A wound core needs its end faces covered so that the wire never touches steel. One piece goes on each end: 200,000 a year.

- Core: 12 teeth, 2 mm wide, from radius 7.5 to tips at 11.75. Between them are slots, 1.95 mm wide at the root and widening outward.
- Coils: 60 turns of 0.16 mm wire a tooth, wound under tension between radii 8 and 10.3, building up 1 mm at most.
- Centre: a fixed step 13.7 mm across must pass through.
- Outside: a magnet turns at radius 12.
- Room beyond the core's end faces: 2.1 mm at the top, 1.9 mm at the bottom.
- Terminals: at the bottom end, four 0.4 mm square pins stand on teeth at radius 10.95, pointing away from the core. They must hold while wire is wrapped round them.
- The core may be put together with its ends in any turn.

Both ends can share one tool if every tooth position is alike, so all twelve arms get a terminal post, though only four are used. It is moulded in PA6 and parted at its flat back, with no undercuts.

Each arm is 0.6 mm thick and 2.5 mm wide. It overhangs the 2 mm tooth by 0.25 mm a side, which holds the wire off the steel flanks as well, and its top edges are rounded at 0.3 mm for the wire. A collar inside and a 4 mm wide lip outside, both 1.6 mm high, fence the coil: 0.6 mm of arm plus 1 mm of wire.

The posts end at radius 11.6, 0.4 mm short of the magnet. Their 0.4 mm round blind holes are 1.1 mm deep, and the square pins' corners bite into them. Twelve pegs, 1.2 mm long, stand in the slot roots and keep the arms over the teeth during winding. The 14 mm bore clears the step.

CAD program (CadQuery, mm):

```python
"""Insulator. Every arm ends in a lip and a post for a terminal, so one moulding serves both ends of the core in any turn."""

import math

import cadquery as cq

EDGE_R = 0.2
TEETH = 12
TOOTH_W = 2
COIL_FROM = 8
COIL_TO = 10.3
COIL_THICK = 1
PLATE_T, ARM_W, ARM_R, LIP_W = 0.6, 2.5, 0.3, 4  # the insulator's arms overhang the teeth and keep the wire off the steel
COLLAR_BORE, PEG_FROM, PEG_W, PEG_L = 14, 7.55, 2, 1.2  # its pegs stand in the slots' roots and keep the arms over the teeth
POST_T, POST_HOLE, POST_DEEP = 1.3, 0.4, 1.1  # a square pin's corners bite into the blind hole
INSULATOR_H = PLATE_T + COIL_THICK

POST_R = COIL_TO + POST_T / 2

lip = cq.Workplane(origin=(COIL_TO, 0, 0)).box(PLATE_T, LIP_W, INSULATOR_H, centered=(False, True, False))
post = cq.Workplane(origin=(COIL_TO, 0, 0)).box(POST_T, TOOTH_W, INSULATOR_H, centered=(False, True, False))
tip = (
    lip.union(post)
    .edges("|Z")
    .fillet(EDGE_R)
    .faces(">Z")
    .workplane(origin=(POST_R, 0, INSULATOR_H))
    .hole(POST_HOLE, POST_DEEP)
)
arm = (
    cq.Workplane("YZ", origin=(COIL_FROM, 0, 0))
    .rect(ARM_W, PLATE_T, centered=(True, False))
    .extrude(COIL_TO - COIL_FROM)
    .edges("|X and >Z")
    .fillet(ARM_R)
    .union(tip)
)

collar = (
    cq.Sketch()
    .regularPolygon(COIL_FROM / math.cos(math.pi / TEETH), TEETH, 180 / TEETH)
    .circle(COLLAR_BORE / 2, mode="s")
)
pegs = (
    cq.Workplane()
    .polarArray(PEG_FROM + PEG_W / 2, 180 / TEETH, 360, TEETH)
    .rect(PEG_W, PEG_W)
    .extrude(-PEG_L)
    .edges("|Z")
    .fillet(ARM_R)
    .intersect(cq.Workplane().placeSketch(collar).extrude(-PEG_L))
)

insulator = cq.Workplane().placeSketch(collar).extrude(INSULATOR_H)
for i in range(TEETH):
    insulator = insulator.union(arm.rotate((0, 0, 0), (0, 0, 1), i * 360 / TEETH))
insulator = insulator.union(pegs).faces("<Z").edges().fillet(EDGE_R)

result = insulator
```
